This part closes a grease cylinder at 305 bar and guides the chromed ram that slides through it. The datum is the cylinder's open end. The cylinder is 82 mm in diameter and has an O-ring seat of 65.6 mm, 3.7 mm deep, followed by an M64 × 2 thread to 19 mm. The ram measures 44.92 mm and moves 80 mm. At one end of its travel a spring seat must stop 10 mm outside the datum; at the other, a 50 mm washer on the ram must stop 18 mm inside it. Mud and water reach the outer side. A dealer must be able to unscrew the part without special machines. 400 are needed each year.

The ram slides directly in this part, so I choose ductile iron, whose graphite helps a chromed rod to run. Turning gives bore, grooves and thread on one axis.

The two stops fix a 10 mm flange outside and an 18 mm barrel inside. The bore is 45 mm, 0.08 mm over the ram. Its inner groove, 51.4 mm across and 7 mm wide, takes a 4 mm O-ring squeezed by about a fifth, with a back-up ring on the outer side, where the pressure would push the rubber into the gap. A second groove near the outer face holds a wiper against mud.

A 61 mm neck under the flange carries a 3 mm O-ring, which seals the thread. Pressure between that seal and the ram pushes outwards with 30.5 MPa × 1,790 mm² = 55 kN, and at its outer stop the ram adds up to 48 kN. About 12.8 mm of full thread, with half of it counted, carries the sum at 80 MPa in shear.

Four 6 mm holes in the flange take a pin spanner.

CAD program (FreeCAD, mm):

```python
"""Cylinder gland. M64 x 2, with holes for a pin spanner. It guides and seals the ram, and stops it both ways: the spring seat meets its face, the washer on the ram its inner end."""

import math
import FreeCAD as App
import Part
from FreeCAD import Vector

LEAD = 1  # lead-in chamfer
RAM_D = 45
CYLINDER_D = 82
GLAND_T = 10
GLAND_L = 18
GLAND_THREAD = 64
GLAND_NECK_D = 61
GLAND_NECK_L = 3.7
GLAND_HOLE_D, GLAND_HOLE_DEPTH, GLAND_HOLE_PCD = 6, 6, 69
WIPER_D, WIPER_W, WIPER_Z = 53, 4, -8
RAM_GROOVE_D = 51.4
RAM_GROOVE_W = 7
RAM_GROOVE_AT = 2


def polar(r, angle):
    return r * math.cos(math.radians(angle)), r * math.sin(math.radians(angle))


def circle_of(count, d, start=0):
    return [polar(d / 2, start + k * 360 / count) for k in range(count)]


def chamfered(points):
    """The corners of an outline; a third number is that corner's chamfer."""
    out = []
    for k, p in enumerate(points):
        if len(p) == 2:
            out.append(p)
            continue
        for q in (points[k - 1], points[(k + 1) % len(points)]):
            step = p[2] / math.dist(p[:2], q[:2])
            out.append((p[0] + (q[0] - p[0]) * step, p[1] + (q[1] - p[1]) * step))
    return out


def half_section(points):
    """Radius and height of a turned piece, to be revolved about z."""
    corners = [Vector(r, 0, z) for r, z in chamfered(points)]
    return Part.Face(Part.makePolygon(corners + corners[:1]))


def drilled(d, depth, point=140):
    """A blind hole up from z = 0 with the drill's point."""
    tip = d / 2 / math.tan(math.radians(point / 2))
    hole = Part.makeCylinder(d / 2, depth)
    return hole.fuse(Part.makeCone(d / 2, 0, tip, Vector(0, 0, depth)))


def cylinder_gland_section():
    r = RAM_D / 2
    grooves = [p for d, z, w in ((RAM_GROOVE_D, RAM_GROOVE_AT, RAM_GROOVE_W), (WIPER_D, WIPER_Z, WIPER_W)) for p in ((r, z + w), (d / 2, z + w), (d / 2, z), (r, z))]
    return [(r, -GLAND_T, LEAD / 2), (CYLINDER_D / 2, -GLAND_T, LEAD), (CYLINDER_D / 2, 0, LEAD / 2), (GLAND_NECK_D / 2, 0), (GLAND_NECK_D / 2, GLAND_NECK_L),
            (GLAND_THREAD / 2, GLAND_NECK_L), (GLAND_THREAD / 2, GLAND_L, 1.5), (r, GLAND_L, LEAD / 2), *grooves]


GLAND_HOLES = circle_of(4, GLAND_HOLE_PCD, 45)

gland = half_section(cylinder_gland_section()).revolve(Vector(0, 0, 0), Vector(0, 0, 1), 360)
hole = drilled(GLAND_HOLE_D, GLAND_HOLE_DEPTH)
for x, y in GLAND_HOLES:
    gland = gland.cut(hole.translated(Vector(x, y, -GLAND_T)))

result = gland
Part.show(result)
```
